A short circuit must trip a breaker at once. In each pole a steel yoke round the conductor attracts a hinged piece, which knocks the trip bar. Take the hinge axis as datum.

- Hinge: a 3 mm pin through a bracket whose outer faces are 16 mm apart. The pin is to be fast in this part.
- Stop: at rest the piece's front face lies against two edges of the bracket, 8 mm in front of the axis, 7 to 8 mm off the middle and 25 to 32 mm below the axis. From 32 mm down, the bracket's sides run back under the piece, which must clear them.
- The yoke's two pole faces are each 4 mm wide, from 8.5 to 12.5 mm off the middle, and 20.7 to 33 mm below the axis. They slope from 1.9 mm in front of the axis at the top to 0.2 mm behind it at the bottom. The piece must lie flat on both after turning 10°.
- The trip bar's rib starts 12.5 mm above the axis and 9.3 mm in front of it. It must be pushed at least 0.7 mm.
- A return spring with about 4.4 N and a 4.1 mm bore presses from behind, 18 mm below the axis.
- Room: 26 mm wide, and 17 mm above the axis, where a calibration screw crosses over the piece.
- 600,000 a year.

The piece has to carry flux well and cost little, so it is 2.5 mm low-carbon DC01, stamped, bent and zinc plated.

Its foot is 25 mm wide and spans both pole faces, reaching from 13 to 33 mm below the axis to cover their full height. Between the poles a notch, 17 mm wide, ends it 29 mm below the axis. This clears the bracket's sides by 0.5 mm beside them and, with the piece pulled in, by 2 mm above them. Above it the plate narrows to an 8 mm tail, which keeps the moving mass low.

Two ears bend back round the bracket with 0.3 mm of play on each side. Their pin holes are drilled in line after bending, so the foot meets both poles squarely.

The plate stands 5.5 mm in front of the hinge, and its front face 8 mm. The tail ends 16 mm up, 1.3 mm from the rib. In 10° its front edge moves 16 x sin 10° - 8 x (1 - cos 10°) = 2.7 mm, so it builds up speed first and then pushes the rib about 1.4 mm. A pressed pip, 3 mm across, seats the spring.

The part in FreeCAD (millimetres):

```python
"""Armature."""

import math

import FreeCAD as App
import Part
from FreeCAD import Vector

WIDTH = 107
PLAY = 0.2
PIN = 3
PIP_Z = 22
PIP_H = 0.7
YOKE_T = 4
YOKE_X = 8.5
BRACKET_T = 1
BRACKET_X = 7
ARMATURE_T = 2.5
ARMATURE_AT = -45 + 40j
ARMATURE_OFF = 5.5


def mirrored(half):
    """The corners of a symmetric outline from those of its right half."""
    return half + [(-x, y, r) for x, y, r in reversed(half)]


ARMATURE_FOOT = [(YOKE_X, -29, 1.2), (YOKE_X, -33, 1.2), (YOKE_X + YOKE_T, -33, 1.2), (YOKE_X + YOKE_T, -13, 1.2),
                 (4, -13, 1.2)]
ARMATURE_TAIL, EAR_X, EAR_R = [(4, 16, 1.2)], BRACKET_X + BRACKET_T + 0.3, 4.2


def plate(corners, t, placement=App.Placement()):
    """An outline with rounded square corners, t thick about the plane."""
    points = [Vector(x, y, -t / 2) for x, y, r in corners]
    bends = []
    for i, point in enumerate(points):
        r = corners[i][2]
        back = (points[i - 1] - point).normalize()
        ahead = (points[(i + 1) % len(points)] - point).normalize()
        middle = point + (back + ahead) * (r * (1 - math.sqrt(0.5)))
        bends.append((point + back * r, middle, point + ahead * r))
    edges = []
    for i, (start, middle, end) in enumerate(bends):
        edges.append(Part.LineSegment(bends[i - 1][2], start).toShape())
        if corners[i][2]:
            edges.append(Part.Arc(start, middle, end).toShape())
    return Part.Face(Part.Wire(edges)).extrude(Vector(0, 0, t)).transformed(placement.toMatrix())


def pip(shape, point, t):
    """A half-sheared seat for a spring, on the face of a sheet."""
    out = Vector(0, -1, 0)
    shape = shape.fuse(Part.makeCylinder(PIN / 2, PIP_H, point, out))
    return shape.cut(Part.makeCylinder(PIN / 2, PIP_H, point - out * t, out))


def armature_outline(reach):
    """The armature from the front, its ears running out to x = reach."""
    waist = ARMATURE_TAIL[0][0]
    return mirrored([*ARMATURE_FOOT, (waist, -EAR_R, 1.2), (reach, -EAR_R, 0), (reach, EAR_R, 0), (waist, EAR_R, 1.2), *ARMATURE_TAIL])


y = ARMATURE_OFF + ARMATURE_T / 2
armature = plate(mirrored([(EAR_X, ARMATURE_OFF, ARMATURE_T), (EAR_X, -EAR_R, 0), (EAR_X + ARMATURE_T, -EAR_R, 0),
                           (EAR_X + ARMATURE_T, ARMATURE_OFF + ARMATURE_T, 2 * ARMATURE_T)]), 2 * EAR_R)
ear_ends = [e for e in armature.Edges
            if abs(e.CenterOfMass.y + EAR_R) < 0.01 and abs(e.Length - ARMATURE_T) < 0.01]
armature = armature.makeFillet(EAR_R - PLAY, ear_ends)  # keeps this live piece 8 mm through air from the screws of the breaker's cover
upright = App.Placement(Vector(0, y, 0), App.Rotation(Vector(1, 0, 0), 90))
armature = armature.fuse(plate(armature_outline(EAR_X - ARMATURE_T), ARMATURE_T, upright)).removeSplitter()
armature = armature.cut(Part.makeCylinder(PIN / 2, WIDTH, Vector(-WIDTH / 2, 0, 0), Vector(1, 0, 0)))
armature = pip(armature, Vector(0, ARMATURE_OFF, PIP_Z - ARMATURE_AT.imag), ARMATURE_T)

result = armature.removeSplitter()
Part.show(result)
```
